Children hold this plate in both hands and steer a robot arm with their thumbs. Take the point midway between the tips of its two hand grips as datum, with y pointing away from the player. On top lie two joystick boards of 48 × 24 mm, centred at (±35, 49) mm, each with two M3 holes at x = ±24.5, y = 41 and 57. The sticks stand at x = ±45, and their soldered tails reach 2 mm below the boards and rest on the plate when a thumb presses down. A third board hangs underneath on two M3 posts at (±8, 65). From each joystick board, a row of five wires with a plug of 12.7 × 2.54 mm has to get from the top to the underside. It gets dropped and is rebuilt by every class. 3,000 a year.

One flat plate can be both handle and chassis, so there is no shell to mould. Laser-cut 3 mm plywood is warm to hold and survives drops, and the cutter follows a curved outline at no extra cost.

The outline is about 138 mm wide and 93 mm deep, with two grips and a hollow between them for the fingers. Every corner is rounded, from 7 mm at the grips' outer corners to 100 mm along the sides, so no point digs into a palm. Solid wood lies under both sticks, because their tails pass the thumb's push into the plate.

Two windows of 8.5 × 16.5 mm at (±18.7, 74) let the five-pole plugs through, so the wires can be fitted ready-made. They lie beyond the boards' far edges, away from the hands. The six screw holes are plain 3.2 mm clearance; no thread is cut in wood.

CAD program (build123d, mm):

```python
"""Gamepad plate."""

from build123d import *

PLY = 3
M3_HOLE = 3.2
PAD_CORNERS = [(0, 83.5, 26), (42, 99.5, 25), (72.5, 43.5, 100), (67.5, 6.5, 7), (55, -7.5, 11.5), (25, 41, 42)]  # x, y, radius
PAD_WINDOW, PAD_WINDOW_AT = (8.5, 16.5), (18.7, 74)
MODULE_HOLES = 16
STICK_BOARD_AT = (35, 49)
STICK_HOLES_X = 10.5
JUNCTION_Y, JUNCTION_HOLES_Y = 59.5, 5.5


def pad_outline():
    corners = PAD_CORNERS + [(-x, y, r) for x, y, r in PAD_CORNERS[:0:-1]]
    with BuildSketch() as pad:
        Polygon(*[c[:2] for c in corners[::-1]], align=None)
        for x, y, r in corners:
            fillet(pad.vertices().sort_by_distance((x, y, 0))[0], r)
    return pad.sketch


with BuildPart() as pad:
    with BuildSketch():
        add(pad_outline())
        with Locations((0, PAD_WINDOW_AT[1])):
            with GridLocations(2 * PAD_WINDOW_AT[0], 0, 2, 1):
                Rectangle(*PAD_WINDOW, mode=Mode.SUBTRACT)
        with Locations((0, STICK_BOARD_AT[1])):
            with GridLocations(2 * (STICK_BOARD_AT[0] - STICK_HOLES_X), MODULE_HOLES, 2, 2):
                Circle(M3_HOLE / 2, mode=Mode.SUBTRACT)
        with Locations((0, JUNCTION_Y + JUNCTION_HOLES_Y)):
            with GridLocations(MODULE_HOLES, 0, 2, 1):
                Circle(M3_HOLE / 2, mode=Mode.SUBTRACT)
    extrude(amount=PLY)

result = pad.part
```
